We need the upper long side of a flat vacuum body, 300 a year. Take the port's axis as origin, x towards the closed end and z towards the drive.

Two walls, 4.76 mm thick, lie against the bar at z ±19.05 mm; their edges end at y 107.5. One bar of air bends them over a 196.6 mm span, and the bar must keep their edges from tilting. Its inner face, at y 98.3, guides 24 mm rollers that run at z 10 to 17. They press with about 0.53 kN x 32/217 = 78 N.

The body runs from x -330 to 117. An end bar meets the inner face at x 104.3 to 117. At x -330 a flange socket, 6 mm deep, takes the body's end; its upper side lies at y 107.05. A rail inside is located by two 6 mm pins, put in from outside at x 83 and -249, z -14.29. Bake-out is at 150 °C.

The walls stay flat only if this bar holds their edges square. Each wall brings 0.1 x 196.6²/12 = 322 N mm per mm of length. In a 12.7 mm thick bar that is 6 x 322/12.7² = 12 MPa. The bar is also (12.7/4.76)³ = 19 times as stiff as the wall, so the edge is nearly clamped.

I saw it from 38.1 x 12.7 mm 304 bar, 447 mm long, and mill it where it needs a fit. Its flat sides are the braze faces. The outer face stands 3.5 mm beyond the walls' edges and leaves a corner for filler.

At the mouth the outer face steps down 4 mm for a length of 6.1 mm. This leaves 0.05 mm to the flange socket, a gap that filler can close.

The two pin holes go right through, so the pins can enter from outside. They are 6.03 mm, close enough to braze vacuum-tight.

The part in OpenSCAD (millimetres):

```openscad
// Upper edge bar. Its origin is the middle of its mouth end before the step is milled, at x -330, y 104.65, z 0 in the brief's axes.

$fn = 96;

GAP = 38.1;
BAR = 12.7;
INNER = GAP / 2;
BODY_END = 117;
BODY_MOUTH = -330;
BODY_H = 222;
WALL_H = 215;
BODY_L = BODY_END - BODY_MOUTH;
ROOM = BODY_H / 2 - BAR;
RAIL = 9.525;  // the wheels' track beside the front wall
RAIL_PINS = [83, -249];
RAIL_PIN_SEAT = 6.03;
BONNET_L = 256;
BONNET_W = 76;
SOCKET = 6;
SPIGOT = [47, WALL_H - 1];  // milled on the tacked body
SPIGOT_R = 3.5;
SPIGOT_L = SOCKET + 0.1;
UP = [-90, 0, 0];
eps = 0.01;

// A through bore, down from the origin.
module bore(d, depth) {
    translate([0, 0, -depth - eps])
        cylinder(d = d, h = depth + 2 * eps);
}

// What is milled off round the spigot, for a piece that lies at place in the body.
module mouth_waste(place) {
    translate([BODY_MOUTH - eps, 0, 0] - place)
        rotate([0, 90, 0])
            linear_extrude(SPIGOT_L + eps)
                difference() {
                    square([BONNET_W, BONNET_L], center = true);
                    offset(r = SPIGOT_R)
                        square(SPIGOT - 2 * [SPIGOT_R, SPIGOT_R], center = true);
                }
}

EDGE_BAR_AT = [BODY_MOUTH, ROOM + BAR / 2, 0];
j = 1;

difference() {
    translate([0, -BAR / 2, -GAP / 2])
        cube([BODY_L, BAR, GAP]);
    mouth_waste(EDGE_BAR_AT);
    for (x = RAIL_PINS)
        translate([x - BODY_MOUTH, BAR / 2, j * (RAIL / 2 - INNER)])
            rotate(UP)
                bore(RAIL_PIN_SEAT, BAR);
}
```
